Two of these carry a router's gantry along a pair of 20 mm shafts. Each holds two LM20UU ball bushings, 32 mm outside and 42 mm long, in line on its shaft.

Datum is the shaft's axis and the block's middle. The gantry's cross member has its flat underside 22 mm above the axis, with M5 clearance holes at ±21 mm across and ±35 mm along. On one side of the machine it also has holes for two 4 mm dowels, at (−21, −20) and (21, 20); that block squares the gantry, the other finds its own place. One part should serve both sides. Base rails lie 24 mm below the axis, so stay above them. Every millimetre of length comes off the travel.

Each block takes up to 95 N of weight and 3.75 N m of twist about the vertical, from cutting force at the end of the cross travel. Fine dust is always present. We need 800 a year.

Length is precious, so the two bushings meet in the middle of one through bore. Two times 42 mm plus a circlip and its land at each end gives 96 mm. Bushing centres are then 42 mm apart, and the twist loads each with 3,750 / 42 = 89 N.

At 800 a year a 6063 extrusion pays: it brings the outline and leaves little to cut beyond the bore, its grooves, the ends and the holes. The head is 54 mm wide to hold the screws at ±21 mm. Below it the body narrows to 40 mm, which leaves 4 mm of wall beside the 32 mm bore. The underside is 20 mm below the axis, 4 mm higher than the rails, with its corners cut off by 8 mm.

Grooves 1.3 mm wide take circlips that keep the bushings in. Four M5 threads, 12.5 mm deep, pass beside the bore. Every block gets both dowel holes, so left and right are one part. Anodising finishes it.

The part in CadQuery (millimetres):

```python
"""Y block."""

import cadquery as cq

SIDES = (-1, 1)
LEAD = 0.5  # lead-in of bores and seats
PITCH = {3: 0.5, 4: 0.7, 5: 0.8, 6: 1, 8: 1.25}
TAP_DRILL = {3: 2.5, 4: 3.3, 5: 4.2, 6: 5, 8: 6.8}
DOWEL_DEPTH = 6.5
DOWEL_TIGHT = 3.97
DOWEL_LEAD = 0.3
Y_SHAFT_Z = 34
CROSS_Z = 56
Y_BLOCK_L, Y_BLOCK_W, Y_BLOCK_WAIST, Y_BLOCK_HEAD, Y_BLOCK_DROP, Y_BLOCK_CORNER = 96, 54, 40, 18, 20, 8
Y_BLOCK_TOP = CROSS_Z - Y_SHAFT_Z
Y_BLOCK_HOLES = [(a * 21, b * 35) for a in SIDES for b in SIDES]
Y_BLOCK_DOWELS = [(s * 21, s * 20) for s in SIDES]  # the left block alone is dowelled and squares the gantry
Y_BUSH = dict(d=32, length=42, groove=33.7)  # LM20UU, circlip DIN 472 32
GROOVE_T = 1.3


def tapped(m, depth):
    """The cutter of a blind tapped hole, down from the origin."""
    r = TAP_DRILL[m] / 2
    bottom = depth + 2 * PITCH[m]
    return (
        cq.Workplane("XZ")
        .polyline([(0, 0), (m / 2, 0), (m / 2, -depth), (r, -depth), (r, -bottom), (0, -bottom - 0.6 * r)])
        .close()
        .revolve(360, (0, 0), (0, 1))
    )


def dowelled(d):
    """The cutter of a dowel hole with its lead-in, down from the origin."""
    r = d / 2
    depth = DOWEL_DEPTH + 1
    return (
        cq.Workplane("XZ")
        .polyline([(0, 0), (r + DOWEL_LEAD, 0), (r, -DOWEL_LEAD), (r, -depth), (0, -depth - 0.3 * d)])
        .close()
        .revolve(360, (0, 0), (0, 1))
    )


def bush_seats(bush, length):
    """From one end of a block: half of the through bore for two bushings, and the groove of their circlip."""
    r, groove = bush["d"] / 2, bush["groove"] / 2
    end, seat = length / 2, bush["length"]
    return (
        cq.Workplane("XY")
        .polyline([
            (0, 0), (r, 0),
            (r, seat), (groove, seat), (groove, seat + GROOVE_T), (r, seat + GROOVE_T),
            (r, end - LEAD), (r + LEAD, end), (0, end),
        ])
        .close()
        .revolve(360, (0, 0), (0, 1))
    )


half = [
    (Y_BLOCK_WAIST / 2 - Y_BLOCK_CORNER, -Y_BLOCK_DROP),
    (Y_BLOCK_WAIST / 2, Y_BLOCK_CORNER - Y_BLOCK_DROP),
    (Y_BLOCK_WAIST / 2, Y_BLOCK_TOP - Y_BLOCK_HEAD),
    (Y_BLOCK_W / 2, Y_BLOCK_TOP - Y_BLOCK_HEAD),
    (Y_BLOCK_W / 2, Y_BLOCK_TOP),
]
Y_BLOCK_SECTION = half + [(-x, z) for x, z in reversed(half)]

# the block, with the corners under its head rounded
housing = (
    cq.Workplane("XZ")
    .polyline(Y_BLOCK_SECTION)
    .close()
    .extrude(Y_BLOCK_L / 2, both=True)
    .edges(cq.selectors.BoxSelector(
        (-Y_BLOCK_WAIST / 2 - 1, -1, Y_BLOCK_TOP - Y_BLOCK_HEAD - 1),
        (Y_BLOCK_WAIST / 2 + 1, 1, Y_BLOCK_TOP - Y_BLOCK_HEAD + 1),
    ))
    .fillet(1)
)

seats = bush_seats(Y_BUSH, Y_BLOCK_L)
housing = housing.cut(seats).cut(seats.mirror("XZ"))

tap = tapped(5, 12.5)
for x, y in Y_BLOCK_HOLES:
    housing = housing.cut(tap.translate((x, y, Y_BLOCK_TOP)))

dowel = dowelled(DOWEL_TIGHT)
for x, y in Y_BLOCK_DOWELS:
    housing = housing.cut(dowel.translate((x, y, Y_BLOCK_TOP)))

result = housing
```
